We need the output shaft, with its blade, for a vane air actuator: 2,000 a year. Distances are from the chamber's middle, along the axis.

The chamber is Ø35 × 29. Rubber moulded onto the blade needs 1.3 mm to bore and floors, and is 5 thick, 6 over its bumper pads. A fixed stopper seals on a Ø12 hub; at each end of the 270° swing its middle is 45° from the blade's.

Each way, a cover ring with a 9.8 bore comes first. Then a bearing of 8 mm bore, 5 wide, starts at 15.8, its inner ring Ø10.6. An O-ring 8 × 1.5 follows at 22.25.

The tips are at 35 and, for the drive arm, 47.5. Hubs of 8 mm bore clamp there on flats 1 mm deep, 7 and 12 long, facing the way the blade points.

Air at 1.0 MPa gives 3.72 N·m and 682 N across the shaft. The arm adds 30 N across and 25 N along.

A blade reaching 16.2 mm from the axis would need bar over 32 mm thick, more than 530 g for a part of about 50 g. So I forge it in 42CrMo4, then turn and mill it, grind the journals and nickel plate it.

The blade is 3 mm thick with R6.5 roots. Near the root, 8.5 mm out, air bends it to (9² / 2 × 29 / 26.4) / (3.2² / 6) = 26 MPa. Three 2.5 mm holes let the rubber key through it.

Shoulders of Ø9.6 pass the cover rings with 0.1 mm all round and meet only the bearings' inner rings. They stand at 15.75 each way, which gives 0.1 mm of end play and carries the thrust. No wheel can grind a sharp corner between shoulder and journal, so it has a radius: 0.15 mm at most, to clear the bearing's 0.2 mm edge.

At the drive flat, torsion is about 0.9 × 3,720 / 3.99³ = 53 MPa, low for this steel. Both tips taper over 0.7 mm to lead through the O-rings, and centre holes serve the grinding. The flats cut through these tapers, so a plastic shoe must fill each flat while it passes its O-ring, or its edges may nick the rubber.

The part in build123d (millimetres):

```python
"""Vane shaft."""

from math import radians, tan
from build123d import *

BODY_L = 47.5
SEAM_H = 25.5
ROUND_H = BODY_L - SEAM_H
DRILL_POINT = 118
BORE_D = 35
CHAMBER_L = 29
LEAD_L = 0.5  # lead-ins
BACKUP_T = 1.1  # cover ring: ground, flush with the floor within 0.02
BEARING_W = 5
RELIEF_DEPTH = 0.2  # on both sides of the inner ring
RING_LEAD_L = 0.7  # 30 degree cones at the shaft's tips
PLATING = 0.005
SHAFT_D = 7.99 - 2 * PLATING  # 8 g6 when plated
JOURNAL_D = 7.996 - 2 * PLATING  # 8 h5 when plated, a push fit in the bearing
LONG_END = 22
SHORT_END = 13
SHAFT_TOP = ROUND_H + SHORT_END
SHAFT_BOTTOM = SEAM_H + LONG_END
SHAFT_CHAMFER = 0.4
FLAT_X = 3  # from the axis: 1 deep
SHORT_FLAT_L = 7
LONG_FLAT_L = 12
FLAT_RUNOUT_R = 4
CENTRE_D = 2  # DIN 332 A2 x 4.25
CENTRE_SINK_D = 4.25
CENTRE_ANGLE = 60
CENTRE_DEPTH = 4
SHOULDER_D = 9.6  # meets the inner ring only
JOURNAL_ROOT_R = 0.15  # at most: clears the bearing's 0.2 edge
END_PLAY = 0.1
HUB_D = 12
BLADE_T = 3
BLADE_ROOT_R = 6.5
KEY_HOLES = 3  # the rubber passes through the blade here
KEY_HOLE_D = 2.5
KEY_HOLE_X = 13
KEY_HOLE_PITCH = 9
RUBBER_DEPTH = 1.3  # as fitted
BLADE_L = CHAMBER_L - 2 * RUBBER_DEPTH
BLADE_R = BORE_D / 2 - RUBBER_DEPTH
FLOOR = CHAMBER_L / 2
BEARING_FACE = FLOOR + BACKUP_T + RELIEF_DEPTH
SEAT_END = BEARING_FACE + BEARING_W
STEP_END = BEARING_FACE - END_PLAY / 2


def corners(sketch, *points):
    """The sketch's vertices at these points."""
    return [sketch.vertices().sort_by_distance((*point, 0))[0] for point in points]


def point_length(d, angle=DRILL_POINT):
    """Length of a drill's or countersink's cone, up to diameter d."""
    return d / 2 / tan(radians(angle / 2))


def blind_hole(mouth, d, depth):
    """A cutter along -z: the (r, z) points of its mouth, then a drilling with its point."""
    with BuildPart() as hole:
        with BuildSketch(Plane.XZ):
            Polygon((0, 0), *mouth, (d / 2, -depth), (0, -depth - point_length(d)), align=None)
        revolve(axis=Axis.Z)
    return hole.part


def shaft_end(length):
    """(r, distance from the chamber's middle) along one end of the shaft, from the hub to the tip."""
    return [
        (SHOULDER_D / 2, BLADE_L / 2),
        (SHOULDER_D / 2, STEP_END),
        (JOURNAL_D / 2, STEP_END),
        (JOURNAL_D / 2, SEAT_END),
        (SHAFT_D / 2, SEAT_END + LEAD_L),
        (SHAFT_D / 2, length - RING_LEAD_L),
        (SHAFT_D / 2 - SHAFT_CHAMFER, length),
    ]


cone = [(CENTRE_SINK_D / 2, 0), (CENTRE_D / 2, -point_length(CENTRE_SINK_D - CENTRE_D, CENTRE_ANGLE))]
centre_hole = blind_hole(cone, CENTRE_D, CENTRE_DEPTH)
with BuildPart() as shaft:
    # Hub and blade; the blade points along +x
    with BuildSketch() as section:
        Rectangle(BORE_D, BLADE_T, align=(Align.MIN, Align.CENTER))
        Circle(BLADE_R, mode=Mode.INTERSECT)
        Circle(HUB_D / 2)
        fillet(corners(section, (HUB_D / 2, BLADE_T / 2), (HUB_D / 2, -BLADE_T / 2)), BLADE_ROOT_R)
    extrude(amount=BLADE_L / 2, both=True)
    # Holes that key the rubber
    with BuildSketch(Plane.XZ):
        with Locations((KEY_HOLE_X, 0)):
            with GridLocations(0, KEY_HOLE_PITCH, 1, KEY_HOLES):
                Circle(KEY_HOLE_D / 2)
    extrude(amount=BLADE_T, both=True, mode=Mode.SUBTRACT)
    # Shoulders, journals and ends
    with BuildSketch(Plane.XZ) as profile:
        long_end = [(r, -z) for r, z in reversed(shaft_end(SHAFT_BOTTOM))]
        Polygon((0, -SHAFT_BOTTOM), *long_end, *shaft_end(SHAFT_TOP), (0, SHAFT_TOP), align=None)
        fillet(corners(profile, (JOURNAL_D / 2, STEP_END), (JOURNAL_D / 2, -STEP_END)), JOURNAL_ROOT_R)
    revolve(axis=Axis.Z)
    # Flats, in line with the blade
    with BuildSketch(Plane.XZ):
        for tip, length in ((SHAFT_TOP, SHORT_FLAT_L), (-SHAFT_BOTTOM, LONG_FLAT_L)):
            with Locations((FLAT_X + FLAT_RUNOUT_R, tip)):
                SlotCenterToCenter(2 * length, 2 * FLAT_RUNOUT_R, rotation=90)
    extrude(amount=SHAFT_D, both=True, mode=Mode.SUBTRACT)
    with Locations(Location((0, 0, SHAFT_TOP)), Location((0, 0, -SHAFT_BOTTOM), (180, 0, 0))):
        add(centre_hole, mode=Mode.SUBTRACT)

result = shaft.part
```
